- End piece for the tube of a pool robot's scrubbing brush. The same piece closes the driven end and the idle end.
- Datum: its outer face, z = 0, with z into the tube.
- Tube: ABS, 40 mm outside, 35.2 mm bore that narrows inward at 0.5° a side. It starts at z 2.
- A soft mat is wrapped round the tube and must not creep off its end. Stretched on, its base is almost 46 mm across.
- Driven end: a hexagon 12 mm across flats and 14 mm long enters from outside, narrowing at 0.5° a side. A 3.5 mm thread-forming screw comes through it and reaches z 27.5.
- Idle end: a plain bush is pressed in. Its hexagon has the same length and taper, but is 12.12 mm across flats.
- Torque: 2.3 N m if the brush jams.
- The brush is flooded with chlorinated water.
- Four to a robot, 80,000 a year.

ABS is the natural choice here because the tube is ABS: solvent cement then welds the two. The spigot is 9 mm long, tapers with the bore and leaves 0.05 mm a side for cement. At 2.3 N m the joint sees 2300 / (926 mm² × 17.55 mm) = 0.14 MPa, so a longer spigot would gain nothing.

The flange is 46 mm across and 2 mm thick. It covers the whole end of the mat's base and stops it from creeping off.

The socket is 12.06 mm across flats and 14 mm deep, in an 18 mm boss that leaves 2 mm at the hexagon's corners. A slimmer boss goes on to z 28.5 and takes the screw's thread. Spigot and boss are separate rings rather than one solid plug, so walls stay near 2 mm and the moulding doesn't sink. All draws in a two-plate mould.

The model, in build123d:

```python
"""Brush hub. Closes each end of a brush's tube; its spigot tapers as the tube's bore does, with 0.05 a side for the cement. Built from its outer face inward."""

import math
from build123d import *

DRAFT = 0.6  # degrees
PILOT = {2.9: 2.3, 3.5: 2.8, 4.2: 3.3}  # thread-forming screw: its pilot hole
BOSS = {2.9: 6.4, 3.5: 7.4, 4.2: 8.6}  # its boss
TUBE_D, TUBE_WALL, HUB_SPIGOT = 40, 2.4, 9
MAT_D = 45
BRUSH_FLANGE, BRUSH_HEX, HEX_DEPTH = 2, 12, 14


def polar(r, degrees, u=0, v=0):
    return u + r * math.cos(math.radians(degrees)), v + r * math.sin(math.radians(degrees))


def outline(corners, inset=0.0, height=0.0):
    """A closed wire through corners (u, v, radius), its sides moved inward by inset."""
    points = [Vector(c[0], c[1], height) for c in corners]
    hand = math.copysign(1, sum(a.cross(b).Z for a, b in zip(points, points[1:] + points[:1])))
    turns = []
    for k, p in enumerate(points):
        a, b = (p - points[k - 1]).normalized(), (points[(k + 1) % len(points)] - p).normalized()
        p = p + Vector(0, 0, hand).cross(a + b) * (inset / (1 + a.dot(b)))
        r = corners[k][2] if len(corners[k]) > 2 else 0
        if r:
            r = max(r - math.copysign(1, a.cross(b).Z * hand) * inset, 0.3)
            half = math.acos(a.dot(b)) / 2
            turns.append((p - a * r * math.tan(half), p + (b - a).normalized() * (r / math.cos(half) - r), p + b * r * math.tan(half)))
        else:
            turns.append((p,))
    edges = []
    for turn, following in zip(turns, turns[1:] + turns[:1]):
        if len(turn) > 1:
            edges.append(Edge.make_three_point_arc(*turn))
        if (following[0] - turn[-1]).length > 1e-6:
            edges.append(Edge.make_line(turn[-1], following[0]))
    return Wire(edges)


def taper(height, draft=DRAFT):
    return abs(height) * math.tan(math.radians(draft))


def slab(corners, start, end, draft=DRAFT, inset=0.0, on=Plane.XY):
    """A prism over corners from height start to end; it narrows toward end by the draft."""
    first = outline(corners, inset, start)
    if not draft:
        return on * Solid.extrude(Face(first), (0, 0, end - start))
    return on * Solid.make_loft([first, outline(corners, inset + taper(end - start, draft), end)], ruled=True)


def rod(u, v, d, start, end, draft=0.0, on=Plane.XY):
    """A boss or hole of diameter d at height start; it narrows toward end by the draft."""
    foot = Plane(origin=(u, v, start), x_dir=(1, 0, 0), z_dir=(0, 0, math.copysign(1, end - start)))
    if not draft:
        return on * Solid.make_cylinder(d / 2, abs(end - start), foot)
    return on * Solid.make_cone(d / 2, d / 2 - taper(end - start, draft), abs(end - start), foot)


def pilot(u, v, screw, start, end, on=Plane.XY):
    """The cored hole for a thread-forming screw that enters at start; it has the pilot size half way along the thread."""
    return rod(u, v, PILOT[screw] + 2 * taper(6), start, end, DRAFT, on)


def ring(*points):
    """A body of revolution about z through points (r, z[, corner radius])."""
    return Solid.revolve(Plane.XZ * Face(outline(points)), 360, Axis.Z)


def hexagon(flats):
    return [polar(flats / math.sqrt(3), 60 * k) for k in range(6)]


def brush_hex(start, end, play=0.0):
    """The hexagon that drives a brush; it narrows toward end."""
    return slab(hexagon(BRUSH_HEX + play), start, end, 0.5)


r, end, floor = TUBE_D / 2 - TUBE_WALL - 0.05, BRUSH_FLANGE + HUB_SPIGOT, HEX_DEPTH + 2.5
t = taper(HUB_SPIGOT, 0.5)
with BuildPart() as hub:
    add(rod(0, 0, MAT_D + 1, 0, BRUSH_FLANGE))
    add(ring((r - 2.1, 1), (r + 0.01, 1), (r - t, end - 0.6), (r - 0.6, end), (r - 1.95, end)))
    add([rod(0, 0, 18, 1, floor, DRAFT), rod(0, 0, BOSS[3.5], floor, floor + 12, DRAFT)])
    add([brush_hex(0, HEX_DEPTH, 0.06), pilot(0, 0, 3.5, HEX_DEPTH - 1, floor + 13)], mode=Mode.SUBTRACT)

result = hub.part
```
